- Seals the flat lid of an electronics hull against dust and water jets, IP65.
- Hull rim: 1,075 x 464 outside, 40 wide all round, its outer edge bent to a radius of 8 along the sides and 6 at the ends; welded and powder-coated, so not perfectly flat.
- Lid: 3 mm aluminium sheet.
- Sixteen M6 screws, in closed nuts under the rim. Six a side stand 30 in from the long edges at 180 pitch, the first 90 from the rear edge; two at each end stand 30 in and 90 either side of the middle.
- Round each screw a steel spacer, 12 across, sets the gap between rim and lid at 2 mm.
- The lid comes off for service, and nothing loose should fall into the hull.
- -10 to 35 °C outdoors; 40 a year.

A thin lid on a welded rim needs a seal that is soft and follows waves. Solid rubber would lift the sheet between screws 180 apart. I use closed-cell EPDM foam, which lets no water through its body and stands weather.

It is 3 mm thick in a 2 mm gap, so the spacers stop the squeeze at a third. That leaves room for the rim's unevenness, and the foam isn't crushed flat by a heavy hand on the screws.

The frame covers the whole 40 mm rim, with an opening of 995 x 384. Some 24 mm of foam lies outside each hole, at least 16 of it on the rim's flat, and keeps out what comes in at the edge. Water that creeps in under a screw's head is stopped by the closed nut and by the foam inside the hole. That foam is only 4 mm wide, the seal's narrowest place, and mustn't be torn. The holes are 11.5 for 12 mm spacers: the foam grips them, and they lift off with it once it is stuck to the lid.

It is cut in one piece from sheet. Strips would waste less, but each corner joint could leak.

The part in CadQuery (millimetres):

```python
"""Deck gasket."""

import cadquery as cq

SIDES = (-1, 1)  # right, left
HULL_HALF = 232
HULL_FRONT = 545
HULL_REAR = -530
RIM = 40
RIM_IN = HULL_HALF - RIM
GASKET_T = 3
SPACER_D = 12
RIM_SCREW, END_SCREW_Y = 30, 90
DECK_SCREWS = [(x, s * (HULL_HALF - RIM_SCREW)) for x in range(-440, 461, 180) for s in SIDES]
END_SCREWS = [(x, s * END_SCREW_Y) for x in (HULL_REAR + RIM_SCREW, HULL_FRONT - RIM_SCREW) for s in SIDES]


def oblong(x, y, length, width, r):
    """A gasket-thick plate centred on (x, y), with corners of radius r."""
    return (
        cq.Workplane("XY", origin=(x, y, 0))
        .box(length, width, GASKET_T, centered=(True, True, False))
        .edges("|Z")
        .fillet(r)
    )


DECK = oblong((HULL_FRONT + HULL_REAR) / 2, 0, HULL_FRONT - HULL_REAR, 2 * HULL_HALF, 4)
opening = oblong((HULL_FRONT + HULL_REAR) / 2, 0, HULL_FRONT - HULL_REAR - 2 * RIM, 2 * RIM_IN, 6)
holes = (
    cq.Workplane("XY")
    .pushPoints(DECK_SCREWS + END_SCREWS)
    .circle((SPACER_D - 0.5) / 2)  # the foam grips each spacer
    .extrude(GASKET_T)
)

gasket = DECK.cut(opening).cut(holes)

result = gasket
```
